Landing gear joint, to close over two tubes from opposite sides; you design one side of it.

The skid is a Ø16 tube that runs straight through. The leg is a Ø25 tube with a 23 mm bore, square to the skid, and its end lies 11 mm from the skid's axis. A Ø3.06 hole crosses the leg 9 mm from that end, square to both tubes. Use it to keep the skid from turning about the leg. In the left leg sits a sleeve for the compass, 22.8 mm across with a 19.8 mm bore; a Ø3.2 hole crosses it in line with the leg's, and the same feature must keep it from turning.

A landing pushes the skid up with 135 N and drags it sideways with 45 N; the leg leans 22° from upright. Foam pads on the skid begin 72 mm from the leg's axis and hold the skid's axis 16 mm above the ground, so stay within 14 mm of that axis on the underside.

Grass, gravel, wet. Four per aircraft, 2,000 a year.

Splitting the joint in the plane of both tubes lets it close over a skid that runs through. I shape the half so that two identical ones fit face to face: two bosses on one side of the leg, two clear holes on the other. One mould in PA6-GF30 then makes them all.

The seats are 25.1 and 16.1 mm across, which leaves 0.05 mm all round for adhesive. The leg is held over 21 mm, so the bond covers π × 25 × 21 = 1,650 mm². Along the leg it carries 135 × cos 22° + 45 × sin 22° = 142 N, or 0.09 MPa.

A 3 mm peg in each half passes through the leg's 1 mm wall and keeps the skid in line. It ends 10 mm from the leg's axis, so it stands 1.4 mm deep in the compass sleeve's 1.5 mm wall and holds that too. Thread-forming screws draw the 3.6 mm flanges together; the bosses are 10 mm high to give them grip. Under the skid the body's radius is 10.25 mm, clear of the ground.

The part in CadQuery (millimetres):

```python
"""Tee half."""

import math
import cadquery as cq

TUBE_D = 25
CLEAR_M3 = 3.2
SKID_D = 16
LEG_FROM = 11
TEE_D, TEE_H, TEE_CROSS_D, TEE_L, TEE_FLANGE = 29, 32, 20.5, 54, 3.6  # the halves close face to face on both bonded tubes
TEE_SCREWS, TEE_BOSS_D, TEE_BOSS_H, TEE_PILOT, GLUE_GAP = [(18.5, 27), (20.5, 14)], 7, 10, 2.45, 0.1
PEG_D, PEG_L, PEG_AT = 3, 2.5, 20  # a peg of each half stands in the leg and keeps the skid in line


def pin(at, d, z0, z1, draft=0.5):
    """A round boss or core pin, d across at z0 and narrowing toward z1."""
    r = d / 2 - abs(z1 - z0) * math.tan(math.radians(draft))
    return (
        cq.Workplane("XZ", origin=(*at, 0))
        .polyline([(0, z0), (d / 2, z0), (r, z1), (0, z1)])
        .close()
        .revolve(360, (0, 0), (0, 1))
    )


def tee_body(inset=0):
    """Both tubes of the tee, the leg along y and the skid along x, as a solid or as the room for the tubes."""
    leg, skid = (TEE_D / 2, TEE_CROSS_D / 2) if not inset else ((TUBE_D + GLUE_GAP) / 2, (SKID_D + GLUE_GAP) / 2)
    cross = cq.Workplane("YZ").circle(skid).extrude(TEE_L / 2 + 1, both=True)
    return (
        cq.Workplane("XY")
        .polyline([(0, 0), (skid - 2, 0), (skid - 1.5, 4), (leg, LEG_FROM - (0 if inset else 1)), (leg, TEE_H + 1), (0, TEE_H + 1)])
        .close()
        .revolve(360, (0, 0), (0, 1))
        .union(cross)
    )


def make_tee_half():
    flange = (
        cq.Sketch()
        .polygon([(-TEE_L / 2, 0), (TEE_L / 2, 0), (22, TEE_H), (-22, TEE_H), (-TEE_L / 2, 0)])
        .vertices(">Y")
        .fillet(3)
    )
    half = tee_body().union(cq.Workplane("XY").placeSketch(flange).extrude(TEE_FLANGE, taper=2))
    for x, y in TEE_SCREWS:
        half = half.union(pin((-x, y), TEE_BOSS_D, 0, TEE_BOSS_H, 1))  # take the other half's screws

    envelope = (
        cq.Workplane("XY")
        .center(0, TEE_H / 2 - TEE_D / 4)
        .rect(TEE_L, TEE_H + TEE_D / 2)
        .extrude(TEE_D, taper=1)
    )
    half = half.intersect(envelope).cut(tee_body(1))
    half = half.union(pin((0, PEG_AT), PEG_D, TUBE_D / 2 + 0.5, TUBE_D / 2 - PEG_L))

    for x, y in TEE_SCREWS:
        half = half.cut(pin((-x, y), TEE_PILOT, TEE_BOSS_H, 0))
    holes = cq.Workplane("XY").pushPoints(TEE_SCREWS).circle(CLEAR_M3 / 2).extrude(TEE_FLANGE, both=True)
    return half.cut(holes)


result = make_tee_half()
```
